Laser modules don't shine quite straight out of their cases. This part holds one inside an underwater housing, so that its beam can be set true and then fixed for life.

- Module: 12 mm in diameter, 30 mm long, 520 nm. Half of them are dot lasers of 5 mW, half line lasers of 100 mW. Its front stands 9 mm ahead of the cell's seat, its tail 21 mm behind.
- Housing: 28 mm bore with a square shoulder, which is the seat and the datum. Ahead of it, the module's front stands in a 13 mm throat.
- Correction: at least 20 mrad in any direction, held to 0.5 mrad against the cell's outside.
- Room: 30 mm behind the seat.
- Dry air, 3 g landings.

Make 80 a year.

The module has to rock about one point and be steered at its tail. It passes through a narrow land at the seat, 12.1 mm in diameter and only 2 mm long, and behind that the bore opens to 13 mm. This leaves 0.5 mm round the tail, 20 mm back from the land: 25 mrad each way.

Three M2 set screws, 120° apart and 17.5 mm behind the seat, push the tail about. One turn moves it 0.4 mm, or 24 mrad, so 0.5 mrad is about 7° of the key, which a steady hand can do. Once it is aimed, the module is potted in the gap. The line lasers' 100 mW can blind, so whoever aims them wears laser goggles for 520 nm.

These three alone would miss the 0.5 mrad. The module has 0.1 mm of play in the land, and they all bear 16.5 mm behind it, so its front could shift and swing the beam by 6 mrad while it is being aimed. A fourth M2 set screw, 4 mm behind the seat and in line with one of the three, takes up this play. On a 2 mm stub of 1.5 mm rubber cord, it presses the module against the land's far side and still lets it rock.

The fourth screw is 6 mm long and goes in one turn past first touch. This squeezes the cord by 0.4 mm and sinks the screw below the cell's outside, clear of the vee block. Steering moves the module by less than 0.1 mm there, so the cord presses at every angle. Against the land, the module stands 0.05 mm off the cell's axis. This leaves 0.45 mm on that side of its tail, or 22 mrad, which is still enough.

The cell is turned from 6061. Its seat and its 27.95 mm outside are cut in one chucking, so a beam set true by turning the cell in a vee block is also square to the housing's shoulder. At 22 mm long, it just covers the module's tail.

CAD program (build123d, mm):

```python
"""Laser cell. Turned in a vee block, the beam is to be set true to it within 0.5 mrad by three set screws, while a fourth presses the module against the land; the module is then potted. z = 0 seats in the housing."""

from build123d import *

DOWN = (Align.CENTER, Align.CENTER, Align.MAX)
EDGE = 0.5
CELL_D, CELL_L, CELL_LAND, CELL_BORE = 27.95, 22, (12.1, 2), 13
AIM_SCREWS = (90, 210, 330)
AIM_AT = 17.5
PRESS_AT = 4  # a set screw on a rubber stub takes up the module's play in the land


def half_section(points):
    """(radius, z) corners, to be revolved about z."""
    with BuildSketch(Plane.XZ) as section:
        Polygon(*points, align=None)
    return section.sketch


def bore(plane, spots, diameter, depth):
    with Locations(plane), Locations(*spots):
        Cylinder(diameter / 2, depth, align=DOWN, mode=Mode.SUBTRACT)


ORIGIN = [(0, 0)]


def radial(angle, radius, z=0):
    """Looks outward from the z axis, as the head of a set screw does."""
    return Rot(0, 0, angle) * Pos(radius, 0, z) * Rot(0, 90, 0)


CELL_SECTION = [
    (CELL_LAND[0] / 2, 0), (CELL_D / 2 - EDGE, 0), (CELL_D / 2, -EDGE), (CELL_D / 2, -CELL_L),
    (CELL_BORE / 2, -CELL_L), (CELL_BORE / 2, -CELL_LAND[1]), (CELL_LAND[0] / 2, -CELL_LAND[1])]

with BuildPart() as cell:
    revolve(half_section(CELL_SECTION), Axis.Z)
    for angle in AIM_SCREWS:
        bore(radial(angle, CELL_D / 2, -AIM_AT), ORIGIN, 2, CELL_D / 2)
    bore(radial(AIM_SCREWS[0], CELL_D / 2, -PRESS_AT), ORIGIN, 2, CELL_D / 2)

result = cell.part
```
